- Head of a hand-cranked milling table: carries the 100 mm table and its worm, and tilts from level to upright.
- Datum: table axis at the table's underside; x rearward, z up, mm.
- Pivot pin: 12, along y, at x -50.5, z -27. Base ears face y -51.5 and 49.7.
- Base plate: 13.5 below the pivot. At upright, a bolt head stands 10 below it.
- Tilt clamp: M8 screw at x -26.5, z -26.6, reaching 14.5 past the y -51.5 ear; 6.4 kN.
- Level stop: (13.5, 45, -36). Upright stop: base plate.
- Under the table: 56 skirt and 44.4 wheel, down to z -19; 6003 bearing, top at z -22.
- Worm sleeve: 20, axis at z -16.5, 27.6 from the table axis, 27° from x; turned for mesh, then gripped. Its M5 keeper screw enters a slot in it from below, at (8.9, 35.5).
- Table lock: radial M5 screw, z -5.5.
- Tilt pointer: M3 screw at x -6, z -32, on the side toward the y -51.5 ear.
- 300 N at the rim; chips, oil; 2,000 a year.

The head must keep pivot, table and worm true to one another and hold any tilt. One sand-cast iron piece does this, machined at its fits. Its greased top face is the table's land.

- **Gear room:** 58 mm wide and 20 mm deep, it clears skirt and wheel by 1 mm. The land outside it carries tipping, so one bearing is enough to centre the table. Three grooves lead grease into the land.
- **Worm boss:** a 1 mm slit opens the 20 mm bore. A 2.5 mm cross cut frees the upper jaw, so an M5 pinch screw can close it on the sleeve.
- **Clamp pad:** 24 x 18 mm, 2 mm proud, so only this face meets the ear. Its M8 thread is 18 mm deep, 3.5 mm more than the screw reaches.
- **Front:** the face lies 9.5 mm from the pivot and passes the bolt by 0.5 mm. A 4 mm chamfer below it raises the swing's clearance over the plate from 0.4 to 2.8 mm.

The part in FreeCAD (millimetres):

```python
"""Body."""

import FreeCAD as App
import Part
from FreeCAD import Vector
from math import atan2, copysign, cos, radians, sin, tan

EDGE = 0.5
DRAFT = 1
STOCK = 2
PIVOT_D = 12
EAR_IN = -51.5
CLAMP_R, CLAMP_ANGLE = 24, 1  # the clamp screw about the pivot, with the table level; its lever swings clear above the base's underside
TABLE_X, DECK = 50.5, 27  # from the pivot
BODY_H, BODY_HALF, BODY_FRONT, BODY_REAR = 36, 49.5, -60, 51
CORNER_X, CORNER_Y = 24, -21
WAIST_AT, WAIST_R, WAIST_ARC, LEDGE_Z = (5, -4.5), 45, 50, -23
CHEEK_X, CHEEK_W, CHEEK_H, CHEEK_R = 20, 24, 18, 6  # the pad that the clamp draws onto the ear
HEEL = 4  # chamfer that clears the base
BOSS_ANGLE, BOSS_FACE, JAW_X, JAW_Y, JAW_R = 27, 55, 14, 66.5, 8
PINCH_AT, PINCH_SEAT_D, PINCH_SEAT_Z = (23.5, 60), 9.5, -5.2
SLIT_W, SLIT_SAW, SLIT_END = 1, 50, (61, 39)  # the saw's centre, across and along the worm
CROSS_W, CROSS_SAW, CROSS_AT = 2.5, 63, (22.5, 28.5, 29)  # frees the upper jaw; from the sleeve's axis
ROOM_D, ROOM_Z, SHOULDER_D, SHOULDER_Z = 58, -20, 31, -22  # gear room
BEARING_D = 35
HOUSING_D = BEARING_D - 0.012  # M7
POCKET_D, POCKET_END = 18, -10  # room for the worm
LOCK_ANGLE, LOCK_Z, LOCK_MOUTH = -49, -5.5, 52  # with the screw out, the gear room is greased through this hole
GREASE_ANGLES, GREASE_TO, GREASE_CUTTER, GREASE_DEPTH = range(0, 360, 120), 44, 3.175, 0.6  # grooves from the gear room into the land
UPRIGHT_AT = (40, -13)
INDEX_ANGLE, INDEX_R, INDEX_DEPTH = 60, (50, 56), 0.25  # the rim is read at this line
POINTER_AT = (44.5, -5)  # from the pivot
MODULE = 0.6
TEETH = 72
WORM_PD = 12
WORM_Z = -15
CENTRES = (MODULE * TEETH + WORM_PD) / 2
ECCENTRIC, SLEEVE_D, SLEEVE_FROM = 1.5, 20, 18
KEEP_AT = 24
PITCH = {3: 0.5, 4: 0.7, 5: 0.8, 6: 1, 8: 1.25}  # ISO metric coarse
CLEAR = {3: 3.4, 4: 4.5, 5: 5.5, 6: 6.6}  # ISO 273 medium
FAR = 300  # beyond any piece
ORIGIN, UP = Vector(0, 0, 0), Vector(0, 0, 1)


def polar(r, angle):
    return r * cos(radians(angle)), r * sin(radians(angle))


def body_side(y, x=0, z=0):
    """The point at y whose x and z are taken from the pivot."""
    return Vector(x - TABLE_X, y, z - DECK)


def boss_plane(across, z, along=0):
    """In the body: its z runs along the worm, its x away from the wheel, its y up."""
    x_dir, z_dir = Vector(*polar(1, BOSS_ANGLE + 90)), Vector(*polar(1, BOSS_ANGLE))
    return App.Placement(x_dir * across + z_dir * along + UP * z, App.Rotation(x_dir, UP, z_dir))


SLEEVE = boss_plane(CENTRES, WORM_Z - ECCENTRIC)
SLIT_CENTRE = boss_plane(SLIT_END[0], SLEEVE.Base.z, SLIT_END[1]).Base
BODY_TAPS = {
    "clamp": (body_side(EAR_IN, *polar(CLAMP_R, CLAMP_ANGLE)), (0, 1, 0), 8, 18, 22),
    "pointer": (body_side(-BODY_HALF, *POINTER_AT), (0, 1, 0), 3, 6.5, 8),
    "pinch": (Vector(*PINCH_AT, SLEEVE.Base.z), (0, 0, -1), 5, 11.5, 14),
    "keeper": (boss_plane(CENTRES, -BODY_H, KEEP_AT).Base, (0, 0, 1), 5, 12, 14),
    "lock": (Vector(*polar(LOCK_MOUTH, LOCK_ANGLE), LOCK_Z), (*polar(-1, LOCK_ANGLE), 0), 5, 25, 27),
    "upright": (Vector(BODY_FRONT, *UPRIGHT_AT), (1, 0, 0), 5, 13.5, 16),
}


def outline(corners, z=0, inset=0):
    """The wire at z through counterclockwise (x, y) corners, drawn inset; a third number on a corner rounds it."""
    places, stops, edges = [Vector(c[0], c[1], z) for c in corners], [], []
    for i, (corner, place) in enumerate(zip(corners, places)):
        before = (place - places[i - 1]).normalize()
        after = (places[(i + 1) % len(places)] - place).normalize()
        turn = atan2(before.cross(after).z, before.dot(after))
        miter = (after - before) * (1 / sin(turn))
        tip = place + miter * inset
        if len(corner) > 2:
            r = copysign(corner[2], turn) - inset  # negative in a hollow corner
            reach = r * tan(turn / 2)
            stops.append([tip - before * reach, tip + miter * (r * (1 - cos(turn / 2))), tip + after * reach])
        else:
            stops.append([tip])
    for stop, following in zip(stops, stops[1:] + stops[:1]):
        if len(stop) > 1:
            edges.append(Part.Arc(*stop).toShape())
        edges.append(Part.makeLine(stop[-1], following[0]))
    return Part.Wire(edges)


def section(*corners):
    """The half section of a round piece."""
    points = [Vector(d / 2, 0, z) for d, z in corners]
    return Part.Face(Part.makePolygon(points + points[:1]))


def drilled(d, depth, tap=0, thread=0):
    """What a 118 degree drill, and a tap after it, take away below z = 0."""
    mouth = [(tap, 0), (tap, -thread), (d, -thread)] if tap else [(d, 0)]
    return section((0, 0), *mouth, (d, -depth), (0, -depth - 0.3 * d)).revolve(ORIGIN, UP, 360)


def tapped(at, along, d, thread, depth):
    place = App.Placement(at, App.Rotation(Vector(0, 0, -1), Vector(*along)))
    return drilled(round(d - PITCH[d], 1), depth, d, thread).transformed(place.toMatrix())


def body_casting():
    """The casting's outside, with stock on top, bottom, front, sides and boss; the clamp pad and the cored gear room are left out."""
    c, s = polar(1, BOSS_ANGLE)
    half, boss, jaw = BODY_HALF + STOCK, BOSS_FACE + STOCK, JAW_X - STOCK
    plan = [(BODY_FRONT - STOCK, -half), (CORNER_X, -half), (BODY_REAR, CORNER_Y, 1.5), (BODY_REAR, (boss - BODY_REAR * c) / s),
            ((boss - JAW_Y * s) / c, JAW_Y), (jaw, JAW_Y, 1.5), (jaw, half, JAW_R - STOCK), (BODY_FRONT - STOCK, half)]
    foot = outline(plan, -BODY_H - STOCK)
    top = outline(plan, STOCK, (BODY_H + 2 * STOCK) * tan(radians(DRAFT)))
    casting = Part.makeLoft([foot, top], True, True)

    root, lip = [(WAIST_R - z * tan(radians(DRAFT)), z) for z in (LEDGE_Z, 2 * STOCK)]
    waist = Part.Face(outline([(*root, 2), (2 * WAIST_R, LEDGE_Z), (2 * WAIST_R, lip[1]), lip]))
    place = App.Placement(Vector(*WAIST_AT), App.Rotation(Vector(0, -1, 0), UP, Vector(-1, 0, 0)))
    waist = waist.transformed(place.toMatrix())
    return casting.cut(waist.revolve(Vector(*WAIST_AT), UP, WAIST_ARC))


body = body_casting()
body = body.common(Part.makeBox(FAR, FAR, BODY_H, Vector(BODY_FRONT, -FAR / 2, -BODY_H)))
boss_end = boss_plane(CENTRES, SLEEVE.Base.z, BOSS_FACE).toMatrix()
body = body.cut(Part.makeBox(FAR, FAR, FAR, Vector(-FAR / 2, -FAR / 2, 0)).transformed(boss_end))
body = body.cut(Part.makeBox(2 * FAR, FAR, 2 * FAR, Vector(-FAR, -BODY_HALF - FAR, -FAR)))
flank = Part.Face(outline([(-FAR, BODY_HALF), (JAW_X, BODY_HALF, JAW_R), (JAW_X, FAR), (-FAR, FAR)]))
body = body.cut(flank.extrude(Vector(0, 0, -BODY_H)))

cheek = Part.makeBox(CHEEK_W, -BODY_HALF - EAR_IN, CHEEK_H, Vector(CHEEK_X - TABLE_X - CHEEK_W / 2, EAR_IN, -BODY_H))
cheek = cheek.makeFillet(CHEEK_R, [e for e in cheek.Edges
                                   if e.CenterOfMass.z > CHEEK_H - BODY_H - 0.01 and e.Length < CHEEK_W / 2])
body = body.fuse(cheek).removeSplitter()
heel = Vector(BODY_FRONT, 0, -BODY_H)
body = body.makeChamfer(HEEL, [e for e in body.Edges if (e.CenterOfMass - heel).Length < 0.01])

room = section((0, 0), (ROOM_D, 0), (ROOM_D, ROOM_Z), (SHOULDER_D, ROOM_Z), (SHOULDER_D, SHOULDER_Z), (HOUSING_D, SHOULDER_Z),
               (HOUSING_D, EDGE - BODY_H), (HOUSING_D + 2 * EDGE, -BODY_H), (0, -BODY_H))
body = body.cut(room.revolve(ORIGIN, UP, 360))

for angle in GREASE_ANGLES:
    r, along = GREASE_CUTTER / 2, Vector(1, 0, 0)
    groove = Part.makeCylinder(r, GREASE_TO, Vector(0, 0, r - GREASE_DEPTH), along)
    end = Part.makeSphere(r, Vector(GREASE_TO, 0, r - GREASE_DEPTH), along, 0, 90, 360)
    body = body.cut(groove.rotated(ORIGIN, UP, angle))
    body = body.cut(end.rotated(ORIGIN, UP, angle))

bore = drilled(POCKET_D, BOSS_FACE - POCKET_END, SLEEVE_D, BOSS_FACE - SLEEVE_FROM + 1)
body = body.cut(bore.transformed(boss_end))

r, z = SLIT_SAW / 2, -SLIT_W / 2
saw = Part.Arc(Vector(0, r, z), Vector(-r, 0, z), Vector(0, -r, z)).toShape()
path = Part.makePolygon([Vector(0, -r, z), Vector(FAR, -r, z), Vector(FAR, r, z), Vector(0, r, z)])
slit = Part.Face(Part.Wire([saw] + path.Edges)).extrude(Vector(0, 0, SLIT_W))
body = body.cut(slit.transformed(App.Placement(SLIT_CENTRE, App.Rotation(UP, BOSS_ANGLE)).toMatrix()))
cross = Part.makeCylinder(CROSS_SAW / 2, CROSS_W, Vector(*CROSS_AT))
body = body.cut(cross.transformed(SLEEVE.toMatrix()))

body = body.cut(Part.makeCylinder(PINCH_SEAT_D / 2, -PINCH_SEAT_Z, Vector(*PINCH_AT, PINCH_SEAT_Z)))
body = body.cut(Part.makeCylinder(CLEAR[5] / 2, -SLEEVE.Base.z, Vector(*PINCH_AT, SLEEVE.Base.z)))
body = body.cut(Part.makeCylinder(PIVOT_D / 2, FAR, body_side(-FAR / 2), Vector(0, 1, 0)))
for tap in BODY_TAPS.values():
    body = body.cut(tapped(*tap))

index = Part.Face(Part.makePolygon([Vector(INDEX_R[0], y * INDEX_DEPTH, z * INDEX_DEPTH)
                                    for y, z in ((1, 0), (0, 1), (-1, 0), (0, -1), (1, 0))]))
index = index.extrude(Vector(INDEX_R[1] - INDEX_R[0], 0, 0))
body = body.cut(index.rotated(ORIGIN, UP, INDEX_ANGLE))

result = body.removeSplitter()
Part.show(result)
```
